Job: hold the shoulder servo of a small robot arm on the arm's turning stand, and anchor the rod that keeps the gripper level. Zero is the stand's top face on the turning axis; x is left, y rearward.

- Stand: M4 threads at (-8.5, -24.5) and (-8.5, -9.5); 2 mm dowels at (-7.5, -17.5) and (-3, 2.5), 2 mm proud. Another bracket stands left of x = 0.
- Servo: its face lies in the plane x = -17.5, its body to the right, its output to the left on the axis y = -10, z = 19.5. It has M2 threads 7.5 and 21.5 mm behind the axis, 10.5 above and below. Its body is 25 mm high. Its 19 mm horn has a 9 mm hub, and the disc's back is 2.2 mm from the face.
- Rod: an M3 pivot at y = 11, z = 38.5, right of the plane.

The servo stalls at 1.2 N m; the rod pulls 10 N. The output must line up with a second servo's. 2,000 a year.

The servo's horn fixes the thickness: only 2.2 mm lies between its disc and the servo's face. A 2 mm sheet fits there with 0.2 mm to spare and is stiff enough, so the cheek is one laser-cut angle of 5052-H32, folded once.

The foot lies on the stand. Two dowel holes of 2.05 mm place it, and the M4 holes are 4.5 mm wide, so the screws only clamp. At stall, 1.2 N m over their 15 mm spacing is 80 N a screw.

The upright's outer face is the servo's seat. Its four holes are drilled to 2.1 mm, close on the M2 screws, in the same jig as the dowel holes, so the output's position depends on one set-up. Each screw takes about 24 N at stall. An 18 mm opening lets the hub through.

Behind the axis the upright rises to an eye of 5 mm radius for the rod. That gives a clinched M3 nut the 4.8 mm from its centre to the sheet's edge that it needs all round, and lifts the rod clear of the servo's body.

The part in FreeCAD (millimetres):

```python
"""Right cheek, about the turret's axis, on which the stand turns; z = 118 is the stand's top face."""

import math
import FreeCAD as App
import Part
from FreeCAD import Vector

PLATE = 2.0
PLATE_BEND = 2 * PLATE
M4_CLEAR = 4.5
M2_CLOSE = 2.1  # drilled in a jig, where the screw also locates
SMALL_CLINCH_HOLE = 4.2
DOWEL_SLIP = 2.05
TURRET_Y = -60
STAND_TOP = 118
CHEEK_SCREW, TIE_SCREW = (8.5, -24.5), (8.5, -9.5)  # the front screw of each cheek, and the right cheek's rear one
CHEEK_DOWELS = [(7.5, -17.5), (3, 2.5)]  # they bring the two servos in line
SERVO_HOLES = [(u, v) for u in (7.5, 21.5) for v in (10.5, -10.5)]
HORN_D = 19
SHOULDER = Vector(-70, 137.5, 0)
REAR_ARM = (21, 19)
CHEEK_X = 17.5
EYE = 5


def outline(*corners):
    """A face through corners (u, v) or (u, v, radius), and arcs, each a list of three points."""
    turns = []
    for k, corner in enumerate(corners):
        if isinstance(corner, list):
            turns.append([Vector(u, v, 0) for u, v in corner])
            continue
        p = Vector(corner[0], corner[1], 0)
        if len(corner) == 2:
            turns.append([p])
            continue
        radius = corner[2]
        before, after = corners[k - 1], corners[(k + 1) % len(corners)]
        back = (Vector(before[0], before[1], 0) - p).normalize()
        on = (Vector(after[0], after[1], 0) - p).normalize()
        half = back.getAngle(on) / 2
        setback = radius / math.tan(half)
        middle = (back + on).normalize() * (radius * (1 / math.sin(half) - 1))
        turns.append([p + back * setback, p + middle, p + on * setback])
    edges = []
    for turn, following in zip(turns, turns[1:] + turns[:1]):
        if len(turn) > 1:
            edges.append(Part.Arc(*turn).toShape())
        if (following[0] - turn[-1]).Length > 1e-6:
            edges.append(Part.LineSegment(turn[-1], following[0]).toShape())
    return Part.Face(Part.Wire(edges))


def rect(u0, v0, u1, v1, radius):
    return outline((u0, v0, radius), (u1, v0, radius), (u1, v1, radius), (u0, v1, radius))


def discs(d, centres, z=0):
    """Cutters through a plate whose lower face is at z."""
    return [Part.makeCylinder(d / 2, PLATE, Vector(u, v, z)) for u, v in centres]


def cheek():
    """One half of the arm's platform, on the left, about the turret's axis."""
    fold, nose, heel = STAND_TOP + PLATE_BEND, -27.7, 5
    bend_x = CHEEK_X - PLATE_BEND
    shoulder_y = SHOULDER.x - TURRET_Y
    low, toe, back = fold - SHOULDER.y, nose - shoulder_y, heel - shoulder_y
    u, v = REAR_ARM

    # the foot, flat on the stand
    foot = Part.makeBox(bend_x - 0.2, heel - nose + 1, PLATE, Vector(0.2, nose - 1, STAND_TOP))
    foot = foot.cut(
        discs(M4_CLEAR, [CHEEK_SCREW, TIE_SCREW], STAND_TOP)
        + discs(DOWEL_SLIP, CHEEK_DOWELS, STAND_TOP)
    )

    # the bend, drawn in (x, z)
    outer, inner = [
        [(bend_x + r * math.sin(a), fold - r * math.cos(a)) for a in (0, math.pi / 4, math.pi / 2)]
        for r in (PLATE_BEND, PLATE_BEND - PLATE)
    ]
    section = outline(outer, inner[::-1])
    section.Placement = App.Placement(Vector(0, heel, 0), App.Rotation(Vector(1, 0, 0), 90))
    bend = section.extrude(Vector(0, nose - heel, 0))

    # the upright, drawn in (y, z) about the shoulder
    upright = outline(
        (toe, low), (back, low), (back + 1.5, low + 1), (28, low + 1, 2),
        (28, 13, 2), (u + EYE, 16),
        [(u + EYE, v), (u, v + EYE), (u - EYE, v)],  # the round end of a link, about its pivot
        (u - EYE, 16), (-4.5, 16, 2), (-12, 11, 2), (-12, -6.5, 1), (toe, -12, 2),
    ).extrude(Vector(0, 0, PLATE))
    upright = upright.cut(discs(HORN_D - 1, [(0, 0)]))
    upright = upright.cut(rect(0, -7, 19.5, 7, 2).extrude(Vector(0, 0, PLATE)))
    upright = upright.cut(discs(M2_CLOSE, SERVO_HOLES) + discs(SMALL_CLINCH_HOLE, [REAR_ARM]))
    upright.Placement = App.Placement(
        Vector(CHEEK_X - PLATE, shoulder_y, SHOULDER.y),
        App.Rotation(Vector(1, 1, 1), 120),  # x to y, y to z, z to x
    )

    return foot.multiFuse([bend, upright]).removeSplitter()


result = cheek().mirror(Vector(0, 0, 0), Vector(1, 0, 0))
Part.show(result)
```
